Mist is made in this vessel, under a lift-off tank. x, y from the mist pipe's axis (y rearward), z from the middle of the 1 mm seam between housing and tank.

- Disinfectant stands at z −25.
- Submerged mist maker, 126 × 76 × 38, centred at y −14; the ears at its top rest at z −58, screws at x ±75.
- Tank: 200 N on its floor at z 27, with a 4 mm weld under the floor's edge. Its skirt, 354 × 357 inside, slides over the vessel. A foam gasket round the well, 5 wide and 3 thick, is squeezed to 2 under its floor.
- Four pillars, tops at z 17, M5: x ±130, y −110 and 94.
- Blower from below: outlet 52 × 24 at (0, 108), screws at y 85 and 131.
- Float bracket, 30 × 22, at (−46, 46, −18), screws at x −55 and −37.
- Overflow tube, 12 mm, at (82, 52), its lip at z 2, draining into a 19 mm mouth at z −75. A foam washer, 12 × 30 × 4, closes the mouth.
- M20 gland at (80, −81, −18); M8 float switch at (0, −78).
- Underneath: board screws 90 × 50 about (0, −143); sensor screws at (145, −32) and (145, 12).
- 500 yearly.

So many levels in one watertight piece call for a moulding. PP stands the disinfectant. Walls are 3 mm, and all shapes draw along z: 1.5 degrees in the well, 1 on the skirt.

The well is 200 by 170. A pocket in its floor holds the mist maker with 2 to 3 mm of liquid round it and 3 below, for cooling. Raised steps carry the float bracket and the gland; at z −18 the gland's hole lies 7 mm above the liquid. If the tank's feed sticks open, the liquid climbs to the overflow's lip at z 2, 20 mm above that hole, so the gland's seals must hold. Screw bosses under wetted floors are blind, so no screw makes a leak.

The blower's port opens on a ledge at z 7, inside a 9 mm baffle against splashes. That puts it 41 mm above the liquid. A 12.8 mm spigot below the overflow enters the 19 mm mouth with 3 mm of play.

The tank sits on narrow rims at z 27, one round the well and one near the edge. Outside them the edge is bevelled by 6, clear of the tank's weld.

The model, in CadQuery:

```python
"""Basin. A tray that carries the tank, with the shallow well in which the mist is made."""

import math
import cadquery as cq

SIDES = (1, -1)


def tan(degrees):
    return math.tan(math.radians(degrees))


def both(x, *ys):
    """Places at +x and -x, for each y."""
    return [(s * x, y) for s in SIDES for y in ys]


def grid(centre, dx, dy):
    """The four corners of a hole pattern."""
    return [(centre[0] + i * dx / 2, centre[1] + j * dy / 2) for i in SIDES for j in SIDES]


CLEAR = {3: 3.4, 4: 4.5, 5: 5.5, 6: 6.6}  # clearance holes, ISO 273 medium
PILOT_D, BOSS_D, BOSS_H = 2.4, 6.5, 9  # bosses for ST2.9 screws
GLAND_HOLE = 20.2
BASE_W = 360
HALF_W = BASE_W / 2
BOX_FRONT, BOX_REAR, BOX_CHAMFER = -190, 173, 20
WALL = 3
DRAFT, PIN_DRAFT = 1, 0.5
PILLARS = both(130, -110, 94)
MIST_AT = (0, -143)
MIST_HOLES = (90, 50)
OSC_Y = -14
OSC = (126, 76, 38)
OSC_EAR = (162, 16, 1.5)
OSC_HOLES = both(75, 0)
OSC_PLAY = 3
SEAT_Z = 27
TRAY_Z = 25
RIM_Z = -9
POCKET_DEPTH = 5
WELD_ROOM = 6
WELL_W, WELL_FRONT, WELL_REAR, WELL_Z, WELL_DRAFT = 200, -98, 72, -58, 1.5
LEDGE_W, LEDGE_REAR, LEDGE_Z, PORT_Y, PORT = 90, 142, 7, 108, (52, 24)  # the blower's port opens 41 above the liquid
WELL_R = 12
BAFFLE_H = 9
BLOWER_HOLES = [(0, PORT_Y - 23), (0, PORT_Y + 23)]
DRAIN_AT, DRAIN_SOCKET, DRAIN_SPIGOT, SPIGOT_OD = (82, 52), 12, 18, 12.8  # beside the float, so that a slope hardly moves its lip against the level
STANDPIPE_D = 12
STANDPIPE_BORE = 8
DRAIN_RIB_D = 28
SWITCH_AT, SENSOR_AT, SENSOR_HOLES = (0, -78), (145, -10), [(0, -22), (0, 22)]
WELL_GLAND_AT, GLAND_STEP = (80, -81), (58, -61)  # the mist maker's lead leaves through a step in the well's corner, above the level
LEVER_Y = 46
PIVOT_X = -46
PLINTH_Z = -18
PIVOT_HOLES = both(9, 0)


def slab(w, l, z0, z1, r, at=(0, 0), taper=0):
    """A rectangle with corners of radius r, extruded from z0 to z1; with taper it narrows on the way."""
    outline = cq.Sketch().rect(w, l).vertices().fillet(r)
    return cq.Workplane(origin=(at[0], at[1], z0)).placeSketch(outline).extrude(z1 - z0, taper=taper)


def posts(d, z0, z1, places, taper=0):
    """Round posts from z0 to z1; with taper they narrow on the way."""
    return cq.Workplane(origin=(0, 0, z0)).pushPoints(places).circle(d / 2).extrude(z1 - z0, taper=taper)


def box_outline(inset, z):
    """The atomizer's plan, a square with chamfered corners, drawn in by inset."""
    c, half, front, rear = BOX_CHAMFER - inset * (2 - math.sqrt(2)), HALF_W - inset, BOX_FRONT + inset, BOX_REAR - inset
    points = [(c - half, front), (half - c, front), (half, front + c), (half, rear - c), (half - c, rear), (c - half, rear), (-half, rear - c), (-half, front + c)]
    return cq.Workplane(origin=(0, 0, z)).polyline(points).close()


BOARD_BOSSES = grid(MIST_AT, *MIST_HOLES)
OSC_TOP = WELL_Z + OSC_EAR[2]
POCKET_Z = OSC_TOP - OSC[2] - OSC_PLAY


def well_form(grow):
    """The liquid's room in the basin, grown by a wall: well, mist maker's pocket, air ledge and screw pockets, less the plinth of the float's pivot and the gland's step."""
    return (
        slab(WELL_W + 2 * grow, WELL_REAR - WELL_FRONT + 2 * grow, TRAY_Z, WELL_Z - grow, WELL_R + grow, (0, (WELL_FRONT + WELL_REAR) / 2), WELL_DRAFT)
        .edges("<Z").fillet(3 + grow)
        .union(slab(OSC[0] + 2 * (OSC_PLAY + grow), OSC[1] + 2 * (OSC_PLAY + grow), WELL_Z - grow, POCKET_Z - grow, 10 + grow, (0, OSC_Y), WELL_DRAFT))
        .edges("<Z").fillet(2 + grow)
        .union(slab(LEDGE_W + 2 * grow, LEDGE_REAR + 2 * grow, TRAY_Z, LEDGE_Z - grow, WELL_R + grow, (0, LEDGE_REAR / 2), WELL_DRAFT))
        .union(posts(14 + 2 * grow, TRAY_Z, TRAY_Z - POCKET_DEPTH - grow, PILLARS, 3))
        .cut(slab(42 - 2 * grow, 30 - 2 * grow, WELL_Z - WALL, PLINTH_Z - grow, 7 - grow, (PIVOT_X, LEVER_Y), WELL_DRAFT))
        .cut(slab(64 - 2 * grow, 64 - 2 * grow, WELL_Z - WALL, PLINTH_Z - grow, 12 - grow, (GLAND_STEP[0] + 32, GLAND_STEP[1] - 32), WELL_DRAFT))
    )


def well_mouth(grow):
    well = slab(WELL_W + 2 * grow, WELL_REAR - WELL_FRONT + 2 * grow, TRAY_Z, SEAT_Z, WELL_R + grow, (0, (WELL_FRONT + WELL_REAR) / 2))
    return well.union(slab(LEDGE_W + 2 * grow, LEDGE_REAR + 2 * grow, TRAY_Z, SEAT_Z, WELL_R + grow, (0, LEDGE_REAR / 2)))


TRAY_INSET, DRAIN_Z = WALL + 0.6, WELL_Z - DRAIN_SOCKET - 2
OSC_SCREWS = [(x, OSC_Y + y) for x, y in OSC_HOLES]
PLINTH_SCREWS = [(PIVOT_X + x, LEVER_Y + y) for x, y in PIVOT_HOLES]
SENSOR_SCREWS = [(SENSOR_AT[0] + x, SENSOR_AT[1] + y) for x, y in SENSOR_HOLES]


def tray_form(inset):
    """The basin's tray with its skirt, on which the tank's skirt is guided down."""
    knee = TRAY_Z - WELD_ROOM - inset * tan(22.5)
    skirt = box_outline(TRAY_INSET + inset, RIM_Z).extrude(knee - RIM_Z, taper=DRAFT)
    return skirt.union(box_outline(TRAY_INSET + inset + (knee - RIM_Z) * tan(DRAFT), knee).extrude(TRAY_Z - inset - knee, taper=45))


rim, socket = TRAY_INSET + WELD_ROOM + 1.5, WELL_Z - DRAIN_SOCKET
basin = (
    tray_form(0)
    .union(box_outline(rim, TRAY_Z).extrude(SEAT_Z - TRAY_Z))  # rim that carries the tank's floor, inside its weld
    .cut(box_outline(rim + 2, TRAY_Z).extrude(SEAT_Z - TRAY_Z))
    .cut(tray_form(WALL))
    .union(well_form(WALL))
    .union(well_mouth(2))  # lip that locates the gasket and carries the tank's floor
    .cut(well_mouth(0))
    .cut(well_form(0))
)

basin = (
    basin
    .union(slab(PORT[0] + 4.4, PORT[1] + 4.4, LEDGE_Z, LEDGE_Z + BAFFLE_H, 4, (0, PORT_Y), 1))  # baffle that keeps splashes out of the blower
    .cut(slab(*PORT, LEDGE_Z - WALL, LEDGE_Z + BAFFLE_H - 2, 2, (0, PORT_Y), 1))
    .cut(cq.Workplane(origin=(0, PORT_Y, LEDGE_Z + BAFFLE_H - 1)).rarray(12.5, 1, 4, 1).box(10.5, PORT[1] - 2, 2))  # grille that keeps fingers out
    .union(posts(BOSS_D + 0.5, LEDGE_Z, LEDGE_Z + BOSS_H + 1, BLOWER_HOLES, 1))
    .cut(posts(PILOT_D, LEDGE_Z - WALL, LEDGE_Z + BOSS_H - 1, BLOWER_HOLES, PIN_DRAFT))
)

for floor, places in ((PLINTH_Z, PLINTH_SCREWS), (WELL_Z, OSC_SCREWS)):  # blind, so that no screw pierces a wetted wall
    basin = basin.union(posts(BOSS_D + 0.5, floor - WALL, floor - BOSS_H - 3, places, 1))
    basin = basin.cut(posts(PILOT_D, floor, floor - BOSS_H - 1, places, PIN_DRAFT))

# Screw bosses that stand on a wall, open at their tips
boss_z, boss_places = TRAY_Z - WALL, SENSOR_SCREWS + BOARD_BOSSES
basin = (
    basin
    .union(posts(BOSS_D, boss_z, boss_z - BOSS_H, boss_places, 1))
    .cut(posts(PILOT_D, boss_z - BOSS_H, boss_z, boss_places, PIN_DRAFT))
)

basin = (
    basin
    .union(posts(DRAIN_RIB_D, WELL_Z - WALL / 2, DRAIN_Z, [DRAIN_AT], DRAFT))  # rib that presses the foam washer
    .cut(posts(DRAIN_RIB_D - 4, DRAIN_Z, WELL_Z - WALL, [DRAIN_AT], DRAFT))
    .union(posts(STANDPIPE_D + 5, WELL_Z - WALL, DRAIN_Z, [DRAIN_AT], DRAFT))
    .union(posts(SPIGOT_OD, DRAIN_Z, DRAIN_Z - DRAIN_SPIGOT, [DRAIN_AT], PIN_DRAFT))
    .cut(posts(STANDPIPE_D - 0.3, WELL_Z, socket, [DRAIN_AT], PIN_DRAFT))
    .cut(posts(STANDPIPE_BORE + 0.5, socket, DRAIN_Z - DRAIN_SPIGOT, [DRAIN_AT], PIN_DRAFT))
    .cut(posts(GLAND_HOLE, PLINTH_Z - WALL, PLINTH_Z, [WELL_GLAND_AT]))
    .cut(posts(8.2, WELL_Z - WALL, WELL_Z, [SWITCH_AT]))
    .cut(posts(CLEAR[5], TRAY_Z - POCKET_DEPTH - WALL, TRAY_Z - POCKET_DEPTH, PILLARS))
)

result = basin
```
